The pilot's camera hangs in the nose of a quadcopter between two supports, one a side. This is that support; with two per craft we need 4,000 a year.

The camera is 19 mm wide, centred on the craft, and held by one M2 screw from each side. The screws are both pivot and clamp, and the pilot sets the tilt by hand from 0 to 40°.

The only thing to hold on to is a round aluminium post, 5 mm across and 30 mm long, upright between two plates. Its axis lies 22 mm ahead of the camera's pivot and 22.5 mm out from the centre plane. The pivot is at half the post's height. The other side is the mirror image.

No screws are to be added to the post. The nose takes the first knock in a crash, so the support should give and recover. Our printers can't run rubbery plastics.

A support that gives, recovers and holds on without screws suggests a rubbery plastic. I choose TPU, injection moulded, as it can't be printed here.

A sleeve with a 4.7 mm bore stretches on to the 5 mm post and fills the 30 mm between the plates, so it can't slide. From it a hollow web runs back to a 3 mm wall, whose inner face meets the camera 9.5 mm from the centre plane.

The pivot hole is 2.2 mm, with a shallow 4.4 mm recess for the screw's head. The camera, clamped between both walls, keeps them parallel.

The cheek is the same above and below the pivot. Turned over, it fits the other side, and one mould serves both. The mould parts at mid-height with 0.6° of draft each way, and a side pin forms the pivot hole. Only the sleeve's bore is straight, to grip the post evenly; the soft sleeve stretches off its core pins.

The part in CadQuery (millimetres):

```python
"""Camera cheek, on the +x side. x runs out from the craft's centre plane, y toward the tail, z up.

The origin lies at the height of the camera's pivot, 116.5 mm behind it. The cheek is alike above and below that height, so that it serves on the other side when turned over.
"""

import cadquery as cq

PLATE = 2
ARM = 5
LEAD_IN = 0.3  # at both ends of the post's bore
STANDOFF_D = 5
SHORT_STANDOFF = 23
LONG_STANDOFF = SHORT_STANDOFF + PLATE + ARM
SLEEVE_D, GRIP_BORE, DRAFT = 8.2, STANDOFF_D - 0.3, 0.6
NOSE_POST = (22.5, -138.5)
CAMERA_BAY, CHEEK_WALL, CHEEK_BACK, CHEEK_BEVEL = 19, 3, -110, 5
CHEEK_OUTLINE = [
    (CAMERA_BAY / 2, CHEEK_BACK, 0.5), (CAMERA_BAY / 2, -126.5, 2), (20.5, -139.5, 0.5), (23.3, -137, 0.5), (19.5, -125, 4),
    (CAMERA_BAY / 2 + CHEEK_WALL, -121, 1), (CAMERA_BAY / 2 + CHEEK_WALL, CHEEK_BACK, 0.5),
]
CHEEK_HOLLOW = [(11.6, -122, 0.6), (12, -126.3, 2), (19.3, -134.9, 0.5), (20.5, -134.3, 0.5), (17.5, -126.3, 2)]
CAMERA_Y, M2_CLEAR, M2_HEAD_ROOM, M2_HEAD_SINK = -116.5, 2.2, 4.4, 0.6


def contour(corners):
    """The sketch inside an anticlockwise list of corners, each given as x, y and the radius of its round."""
    points = [(x, y) for x, y, _ in corners]
    sketch = cq.Sketch().polygon(points + points[:1])
    for x, y, radius in corners:
        sketch = sketch.reset().vertices(cq.selectors.NearestToPointSelector((x, y, 0))).fillet(radius)
    return sketch.reset()


half = LONG_STANDOFF / 2
bevel = (
    cq.Workplane("YZ", origin=(CAMERA_BAY / 2, CHEEK_BACK, half))
    .polygon(4, 2 * CHEEK_BEVEL)
    .extrude(CHEEK_WALL + 1)
)
post = cq.Workplane("XY").pushPoints([NOSE_POST]).circle(SLEEVE_D / 2).extrude(half, taper=DRAFT)

cheek = (
    cq.Workplane("XY")
    .placeSketch(contour(CHEEK_OUTLINE))
    .extrude(half, taper=DRAFT)
    .copyWorkplane(cq.Workplane("XY", origin=(0, 0, half)))
    .placeSketch(contour(CHEEK_HOLLOW))
    .cutBlind(-half, taper=DRAFT)
    .cut(bevel)
    .union(post)
    .copyWorkplane(cq.Workplane("XY", origin=(0, 0, half)))
    .pushPoints([NOSE_POST])
    .cskHole(GRIP_BORE, GRIP_BORE + 2 * LEAD_IN, 90, half)
)
cheek = (
    cheek.mirror("XY", union=True)
    .copyWorkplane(cq.Workplane("YZ", origin=(CAMERA_BAY / 2 + CHEEK_WALL, 0, 0)))
    .pushPoints([(CAMERA_Y, 0)])
    .cboreHole(M2_CLEAR, M2_HEAD_ROOM, M2_HEAD_SINK, CHEEK_WALL + 1)
)

result = cheek
```
